A three-jaw gripper holds hot castings by a round stub, and each jaw needs a finger that carries a toothed pad. Datum: the gripper's axis and the jaws' top face, with the jaws open.
- Each jaw has two M6 threads, 24 and 40 mm from the axis. It moves 8 mm inward to close.
- The pad's flat back, 20 mm high and 15 mm wide, must lie 64 mm from the axis, centred 52 mm above the jaw. One M6 screw holds it from outside, through a block 20 mm square.
- Each jaw presses with 500 N, centred 56.5 mm above its top face.
- The three fingers stand 120° apart and must not meet when closed.
- Warm, wet with release agent; 300 a year.

An L of thick strip links the jaw's flat top to the pad's upright back. I laser-cut it from 8 mm S355 and bend it once, on an inside radius of 15 mm, nearly twice the thickness, so the outside doesn't crack. The upright is flat from 23 mm up, well below the pad.

The width is 26 mm. The weakest section is at the outer jaw screw, where the hole leaves 19.4 mm. There 500 N × 52.5 mm = 26 N m gives about 127 MPa, little more than a third of the yield strength.

The foot starts 16 mm from the axis. Closed, that becomes 8 mm, and neighbouring fingers then pass with 0.9 mm between their corners. A longer foot would make them collide. The holes are drilled after bending, so that the pad's hole sits true to the jaw screws. Zinc plating guards against the wet.

The model, in OpenSCAD:

```openscad
// Finger.

$fn = 96;
eps = 0.01;

CLEAR_M6 = 6.6;

JAW_POINTS = [[24, 0], [40, 0]];
FINGER_T = 8;
FINGER_W = 26;
FINGER_R = 15;
FINGER_IN = 16;
FINGER_OUT = 72;
FINGER_L = 68;
PAD_AT = 52;

// Points of the bend's quarter circle, from angle a to angle b.
function bend(r, a, b, steps = $fn / 4) =
    let (x = FINGER_OUT - FINGER_T - FINGER_R, y = FINGER_T + FINGER_R)
    [for (i = [0 : steps]) let (w = a + (b - a) * i / steps) [x + r * cos(w), y + r * sin(w)]];

module profile() {
    polygon(concat(
        [[FINGER_IN, 0]],
        bend(FINGER_R + FINGER_T, -90, 0),
        [[FINGER_OUT, FINGER_L], [FINGER_OUT - FINGER_T, FINGER_L]],
        bend(FINGER_R, 0, -90),
        [[FINGER_IN, FINGER_T]]
    ));
}

// A through hole down from the origin.
module clearance(d, depth) {
    translate([0, 0, -depth - eps])
        cylinder(d = d, h = depth + 2 * eps);
}

difference() {
    rotate([90, 0, 0])
        linear_extrude(height = FINGER_W, center = true)
            profile();

    for (p = JAW_POINTS)
        translate([p[0], p[1], FINGER_T])
            clearance(CLEAR_M6, FINGER_T);

    translate([FINGER_OUT, 0, PAD_AT])
        rotate([0, 90, 0])
            clearance(CLEAR_M6, FINGER_T);
}
```
